- Job: joins the lower end of a scissor arm to the upper end of the arm beneath, through a 20 mm pin. All positions are from the pin's axis.
- The arm is a steel tube 50 mm wide and 125 mm high. Its square end is 105 mm along, its centreline 68.5 mm up.
- The arm beneath ends in a boss 48 mm in diameter and 49 mm long, centred on the pin. The two arms swing 110° against each other.
- The pin must not turn. A plate on its end carries an 8 mm peg, 30 mm from the axis and 55° up from the arm's direction.
- Load through the pin: 46 kN (estimate).
- The finished arm can be drilled in a jig but not milled.
- Used on left and right arms; 40,000 a year.

The load has to pass from a 50 mm tube to both ends of a pin that lies below and beyond it. A channel bent from 6 mm S355 does this in one piece. Its inside width of 50.4 mm slips over the tube and leaves the boss 1.4 mm of side play.

The web slopes at 40° up to the tube's top corner. Its inner face passes 31 mm from the pin's axis, 7 mm clear of the boss. The flanges lap the tube's sides by 27 mm for welding, and end in a 23 mm radius round the pin.

Pin pressure is 46,000 / (2 × 6 × 20) = 192 MPa, against a yield of 355.

At 40,000 a year, stamping pays. The 8.5 mm peg hole goes through both flanges, so one shape serves left and right. The 20.25 mm pin holes are drilled in a jig after welding, which brings them into line.

The model, in FreeCAD:

```python
"""Fork. Lower end of an arm, about its pin: a bent channel that laps the tube and straddles the boss below."""

from math import acos, cos, degrees, radians, sin

import FreeCAD as App
import Part
from FreeCAD import Vector

HALF_SPAN = 1055
ARM_L = 1900
ARM_W = 50
ARM_H = 125
REACH = HALF_SPAN - ARM_L / 2  # from the tube's end to the pin
FORK_T, FORK_BEND, FORK_SLOPE, FORK_WEB, FORK_LAP, FORK_R = 6, 8, 40, 156, 27, 23
WELD_PLAY = 0.4  # round what is slipped over or through another piece and welded; a fixture sets forks and bosses to 0.5
FORK_W = ARM_W + WELD_PLAY + 2 * FORK_T
PIN_HOLE = 20.25
FLAG_ANGLE = 55
PEG_D = 8
PEG_AT = 30


def polar(length, angle):
    return Vector(length * cos(radians(angle)), 0, length * sin(radians(angle)))


def bar(width, top, radius):
    """A bar along X from z = -ARM_H up to top, its upper edges rounded."""
    box = Part.makeBox(4 * FORK_WEB, width, ARM_H + top, Vector(-2 * FORK_WEB, -width / 2, -ARM_H))
    upper = [e for e in box.Edges if e.BoundBox.ZMin > top - 0.01 and e.BoundBox.XLength > 1]
    return box.makeFillet(radius, upper)


def cross_pin(diameter, at):
    """A cylinder along Y, right across the fork."""
    return Part.makeCylinder(diameter / 2, 2 * FORK_W, at - Vector(0, FORK_W, 0), Vector(0, 1, 0))


along, out = polar(1, FORK_SLOPE), polar(1, FORK_SLOPE + 90)
back = FORK_R + FORK_BEND + FORK_T
web = [
    along * u + out * n
    for u, n in ((FORK_WEB, FORK_R), (FORK_WEB, back), (0, back), (0, FORK_R))
]
heel = Vector(REACH - 11, 0, 0)
touch = polar(FORK_R, -degrees(acos(FORK_R / heel.x)))  # where the line from the heel touches the round end
end, top, corner = REACH + FORK_LAP, web[0].z, 22

# Bent sheet: the web on top, its legs down past the pin
channel = (
    bar(FORK_W, back, FORK_BEND + FORK_T)
    .cut(bar(FORK_W - 2 * FORK_T, back - FORK_T, FORK_BEND))
    .rotated(Vector(0, 0, 0), Vector(0, 1, 0), -FORK_SLOPE)
)

# Side view
corner_start = Vector(end, 0, top - corner)
corner_mid = Vector(end - corner, 0, top - corner) + polar(corner, 45)
corner_end = Vector(end - corner, 0, top)
outline = Part.Wire(
    Part.makePolygon([touch, heel, Vector(end, 0, 8), corner_start]).Edges
    + [Part.Arc(corner_start, corner_mid, corner_end).toShape()]
    + Part.makePolygon([corner_end] + web).Edges
    + [Part.Arc(web[3], polar(FORK_R, FORK_SLOPE + 180), touch).toShape()]
)
side = Part.Face(outline).translated(Vector(0, -FORK_W, 0)).extrude(Vector(0, 2 * FORK_W, 0))

pin = cross_pin(PIN_HOLE, Vector(0, 0, 0))
peg = cross_pin(PEG_D + 0.5, polar(PEG_AT, FLAG_ANGLE))

result = channel.common(side).cut(pin).cut(peg).removeSplitter()
Part.show(result)
```
